Mounting base for the electronics at either end of an AGV. Both ends should use the same part. It lies on two steel bearers, 30 × 230 mm, centred at x ±182. Zero is midway between them; y runs towards the vehicle's middle. Bearer threads: M6 at y −105 and −10.

M4 fixings (x, y):
- wheel drive (−161 and −19, 73); it sheds about 50 W
- rail (15 and 165, 70)
- sounder (80, −73 and −17)
- lift drive (52 and 160, −20)
- resistor (43 and 77, −65)
- contactors (106 and 154, −109 and −61), (14, −54 and −6)
- switch bracket (±75, −111.25 and −93.75)

Circuit board: six press-in stand-offs, 4.2 mm shank, at x −155, −90 and −25, y −75 and 5.

Cables pass outside 400 × 250 mm. 120 a year.

The wheel drive's 50 W has to spread, so the base is aluminium, 6061-T6, which conducts heat about three times as well as steel. At 5 mm it gives an M4 screw seven turns of thread, so the units need no nuts underneath, where nobody could reach them.

The plate is 392 × 240 mm with 6 mm corners. It rests on both bearers and stays inside the space between the cables. It is laser-cut, then drilled and tapped.

Both ends' patterns go into every plate: twenty M4 threads, six 4.2 mm holes for the stand-offs and four 6.6 mm holes for the bearers' M6 screws. Some threads stay empty at each end. In return there is one drawing and one spare, and the plate cannot be fitted at the wrong end.

The part in CadQuery (millimetres):

```python
"""Electrical plate. Here y is measured from the vehicle's middle: the brief's zero lies at y = -955."""

import cadquery as cq

CLEAR = {3: 3.4, 4: 4.5, 5: 5.5, 6: 6.6, 8: 9, 10: 11, 12: 13.5}  # ISO 273 clearance holes
SWITCH_TOP = (132, 80)
SWITCH_LEG = (-1075, -1040)
SWITCH_FOOT = 18
BEARER_X = 182
GEAR_PLATE_Y = -955
GEAR_PLATE, GEAR_PLATE_SCREWS = (392, 240, 5), (-1060, -965)
WHEEL_DRIVE, WHEEL_DRIVE_AT = (130, 80, 36), (-90, -882)
LIFT_DRIVE, LIFT_DRIVE_AT = (96, 56, 32), (106, -975)
CONTACTOR, CONTACTOR_AT = (36, 40, 36), [(106, -1040), (154, -1040), (14, -985)]
RESISTOR, RESISTOR_AT = (22, 16, 12), (60, -1020)
SOUNDER, SOUNDER_AT = (44, 44, 28), (80, -1000)
EAR = 12
DIN_RAIL_AT = (90, -885)
DIN_RAIL_HOLES = 150
BOARD_AT = (-90, -990)
BOARD_HOLES = [(x, y) for x in (-65, 0, 65) for y in (-40, 40)]
STANDOFF = (4.2, 12)


def grid(width, height):
    return [(x * width / 2, y * height / 2) for x in (-1, 1) for y in (-1, 1)]


def ear_holes(size, at, turned_round=False):
    reach = size[0] / 2 + EAR / 2
    return [(at[0], at[1] + s * reach) if turned_round else (at[0] + s * reach, at[1]) for s in (-1, 1)]


SHARED_M4 = ear_holes(WHEEL_DRIVE, WHEEL_DRIVE_AT) + [(DIN_RAIL_AT[0] + s * DIN_RAIL_HOLES / 2, DIN_RAIL_AT[1]) for s in (-1, 1)]
NOSE_M4 = ear_holes(SOUNDER, SOUNDER_AT, True)
TAIL_M4 = ear_holes(LIFT_DRIVE, LIFT_DRIVE_AT) + ear_holes(RESISTOR, RESISTOR_AT) + [hole for at in CONTACTOR_AT for hole in ear_holes(CONTACTOR, at, True)]
SWITCH_SCREWS = [(x, y + sum(SWITCH_LEG) / 2) for x, y in grid(SWITCH_TOP[0] + SWITCH_FOOT, (SWITCH_LEG[1] - SWITCH_LEG[0]) / 2)]
BOARD_SCREWS = [(BOARD_AT[0] + x, BOARD_AT[1] + y) for x, y in BOARD_HOLES]
GEAR_PLATE_HOLES = [(x, y) for x in (-BEARER_X, BEARER_X) for y in GEAR_PLATE_SCREWS]

plate = (
    cq.Workplane("XY", origin=(0, GEAR_PLATE_Y, 0))
    .box(*GEAR_PLATE, centered=(True, True, False))
    .edges("|Z")
    .fillet(6)
    .faces(">Z")
    .workplane(origin=(0, 0, 0))
    .pushPoints(GEAR_PLATE_HOLES)
    .hole(CLEAR[6])
    .pushPoints(SHARED_M4 + NOSE_M4 + TAIL_M4 + SWITCH_SCREWS)
    .hole(4)
    .pushPoints(BOARD_SCREWS)
    .hole(STANDOFF[0])
)

result = plate
```
